A robot's cast base is open toward the wall it hangs on, and this part closes that opening against paint mist and water, to IP54. Measured from the base's mounting face, a flat ledge lies 9 mm deep in a round recess of 346 mm, and the opening inside the ledge is 318 mm across. A rubber ring 12 mm wide and 345 mm across lies on the ledge and is squeezed to 0.8 mm; nothing may stand out past the mounting face, which is bolted flat to a steel plate. The part carries no load and comes off on the bench to reach the cable clamps; 400 are needed a year.

All this has to do is press a rubber ring evenly and stay below the mounting face. A flat disc does that if the ring is soft enough, so I laser-cut it from 3 mm 5052 sheet and paint it; there is no tool to pay for.

At 345 mm it has 0.5 mm of room all round in the recess. On the squeezed rubber its outer face lies 9 − 0.8 − 3 = 5.2 mm below the mounting face. An M4 cap head is 4 mm high, so 1.2 mm is left to the wall plate and the screws need no countersinks.

Eight 4.5 mm holes on a 334 mm circle put the screws near the middle of the ledge, about 128 mm apart. That is too far for a ring of solid NBR 1 mm thick. To squeeze it by 0.2 mm takes at least 0.7 MPa, or 8.4 N per millimetre of its length. A 30 mm wide strip of the cover's rim, clamped at two screws, would bow 8.4 × 128⁴ / (384 × 70,000 × 67.5) = 1.2 mm under that, so the rubber would lie loose midway and the cover would miss IP54.

So I ask the ring's designer for soft closed-cell sponge rubber instead, 1.5 mm thick and squeezed to the same 0.8 mm. A tightened M4 screw would crush such rubber flat, so I put a plain M4 washer, 0.8 mm thick and 9 mm across, round each screw between cover and ledge. The ring needs 9 mm holes for it, which leaves 167 − 4.5 − 160.5 = 2 mm of rubber on the inner side. At about 0.1 MPa the rim then bows under 0.2 mm, out of a squeeze of 0.7 mm, so a plain 3 mm disc with eight screws is stiff enough. The model below draws only the disc; the ring and the washers are pieces of their own.

The part in CadQuery (millimetres):

```python
"""Foot cover. z = 0 is its face on the rubber, 8.2 mm inside the base's mounting face; +z points out toward the wall."""

import cadquery as cq

CLEARANCE = {3: 3.4, 4: 4.5, 5: 5.5, 6: 6.6, 8: 9, 10: 11, 12: 13.5, 16: 18}

FOOT_COVER_R = 172.5
FOOT_COVER_THICK = 3

result = (
    cq.Workplane("XY")
    .circle(FOOT_COVER_R)
    .polarArray(334 / 2, 22.5, 360, 8)
    .circle(CLEARANCE[4] / 2)
    .extrude(FOOT_COVER_THICK)
)
```
